A ductile-iron jack housing has side openings that no shaft uses. Close them for good. Each opening is a plain bore of 55 mm, 8 mm deep from a machined outer face, and then steps down to 48 mm. The bore's mouth has no chamfer.

Behind it is gear grease at no pressure, since the housing is vented. Outside there is workshop dust and coolant mist. The closure must end level with the machined face, must not work loose from vibration, and should not need to come out again. We need 1,200 a year.

With no pressure behind it and no need to remove it, a solid disc pressed into the bore is enough. Threads or screws would only add work.

It is turned from S235 bar, because the fit depends on an accurate diameter. That diameter is 55.08 mm, so 0.08 mm of interference holds it in the 55 mm bore. The thickness of 8 mm equals the bore's depth: pressed down to the 48 mm step, the disc ends flush with the housing.

The inner edge has a 0.8 mm chamfer, because the bore's sharp mouth gives no lead of its own. The outer edge has 0.5 mm. Sealant on the rim closes any scratch left by pressing, and paint protects the outer face.

The model, in OpenSCAD:

```openscad
// Port plug.

$fn = 192;

PORT = 55;
PLUG_T = 8;
PLUG_TIGHT = 0.08;

BOTTOM_CHAMFER = 0.8;
TOP_CHAMFER = 0.5;

r = (PORT + PLUG_TIGHT) / 2;

rotate_extrude()
    polygon([
        [0, 0],
        [r - BOTTOM_CHAMFER, 0],
        [r, BOTTOM_CHAMFER],
        [r, PLUG_T - TOP_CHAMFER],
        [r - TOP_CHAMFER, PLUG_T],
        [0, PLUG_T]
    ]);
```
